Under a film carriage that descends at 82 mm/s hangs a plate that must rise when it touches a person. In mm from the middle of the carriage's mounting face, the carriage's floor has its corners at (-150, -460), (214, -282), (75, 3), (-75, 3), (-290, -90), (-330, -200), (-378, -345), (-385, -440), (-345, -478), (-240, -478) and (-199, -359). Three shoulder screws, 10 mm across and 16 mm long under the floor, stand at (-300, -270), (60, -70) and (120, -300), with 16 mm heads. A sensor at (-60, -230) reaches 4 mm below the floor and sees any metal at 8 mm. Other screw heads stand 4.4 mm below the floor. Just outside the floor's edge from (-385, -440) to (-240, -478), the carriage's orange sheet cover reaches 36 mm below the floor. The yearly number is 120.

A light touch has to lift it, so weight decides. The outline covers about 0.18 m², and 2 mm aluminium 5052 weighs about 1 kg where steel would weigh nearly 3. The sensor sees any metal, so aluminium works.

The plate follows the floor's outline 6 mm inside it, with 8 mm corners. Its three holes are 10.6 mm: loose enough for the plate to tilt when only one side is touched, and well under the 16 mm heads that it hangs on. At rest its top is 14 mm below the floor, 10 mm from the sensor, so it trips after rising 2 mm there. It can rise 16 - 2 - 4.4 = 9.6 mm before it meets the screw heads. It is laser-cut, and its edges are brushed, since people touch them.

The plate can guard the side with the orange cover only if that cover is shorter. With the cover's foot 36 mm below the floor and the plate's underside only 16 mm, the cover strikes a person 20 mm before the plate does, and the carriage drives on. The cover's designer is therefore asked to take 36 mm off its foot, so that it ends level with the floor's underside, and the carriage must not run with the longer cover. Then the plate is still 16 - 9.6 = 6.4 mm lower than the cover when it has risen all the way.

The model, in build123d:

```python
"""Safety plate. x and y run from the middle of the mounting face; z = 0 is the plate's underside, 16 mm below the floor at rest."""

import math
from collections import defaultdict
from build123d import *

def polar(radius, angle, x=0, y=0):
    return x + radius * math.cos(math.radians(angle)), y + radius * math.sin(math.radians(angle))


EDGE_BREAK = 0.3  # on cut edges that a hand meets: brushed at the bench before folding and coating, where the piece is not tumbled
ON_TOP = (Align.CENTER, Align.CENTER, Align.MAX)
PIN_D = 10
DOOR_CORNER = (-150, -460)
DOOR_ANGLE = 26
DOOR_W = 405
DOOR_RETURN = 108
BACK_PLATE = (140, 12)
PLATE_BACK = 3
WING = [(-378, -345), (-385, -440), (-345, -478), (-240, -478)]  # the floor's corners behind the orange cover
SAFETY_T = 2
SAFETY_PINS = ((-300, -270), (60, -70), (120, -300))


def level(z, points):
    return [(x, y, z) for x, y in points]


def drill(d, depth, places):
    """Holes in the piece that is being built, from each place along its -z."""
    with Locations(*places):
        Cylinder(d / 2, depth, align=ON_TOP, mode=Mode.SUBTRACT)


def outline(points, radius=0, plane=Plane.XY):
    """A sketch through the points, its corners rounded."""
    with BuildSketch(plane) as sketch:
        turning = sum(a[0] * b[1] - b[0] * a[1] for a, b in zip(points, [*points[1:], points[0]]))
        Polygon(*(points if turning > 0 else points[::-1]), align=None)
        if radius:
            fillet(sketch.vertices(), radius)
    return sketch.sketch


def offset_path(points, by):
    """The open path moved to its left."""
    ways = [(Vector(b) - Vector(a)).normalized() for a, b in zip(points, points[1:])]
    lefts = [Vector(-w.Y, w.X) for w in ways]
    return [Vector(p) + (a + b) * (by / (1 + a.dot(b))) for p, a, b in zip(points, [lefts[0], *lefts], [*lefts, lefts[-1]])]


def inset(points, by):
    """The closed, anticlockwise outline moved inward."""
    return [(p.X, p.Y) for p in offset_path([points[-1], *points, points[0]], by)[1:-1]]


def break_edges(piece, size):
    """Breaks the cut edges of the sheet or tube that is being built, all but those of its small holes. With size 0 it stays as it is cut."""
    if size:
        normals = defaultdict(list)
        for face in piece.faces():
            for edge in face.edges():
                normals[edge].append(face.normal_at(edge @ 0.5))
        sharp = [edge for edge, beside in normals.items() if beside[0].dot(beside[-1]) < 0.5]
        chamfer([edge for edge in sharp if edge.length > (120 if edge.is_closed else 15)], size)


def uv(u, v):
    return polar(v, DOOR_ANGLE + 90, *polar(u, DOOR_ANGLE, *DOOR_CORNER))


def at_back(u, y):
    """Where a line square to the door's side of the floor, from (-150, -460) to (214, -282), reaches y."""
    return uv(u, (y - uv(u, 0)[1]) / math.cos(math.radians(DOOR_ANGLE)))


def drive_plan():
    """The floor's corners from (-150, -460) round to (-75, 3)."""
    return [uv(0, 0), uv(DOOR_W, 0), at_back(DOOR_W, PLATE_BACK), (-BACK_PLATE[0] / 2 - 5, PLATE_BACK)]


def floor_plan():
    return drive_plan() + [(-290, -90), (-330, -200), *WING, uv(0, DOOR_RETURN + 4)]


edge = EDGE_BREAK

with BuildPart() as plate:
    extrude(outline(inset(floor_plan(), 6), 8), SAFETY_T)
    drill(PIN_D + 0.6, SAFETY_T, level(SAFETY_T, SAFETY_PINS))
    break_edges(plate, edge)

result = plate.part
```
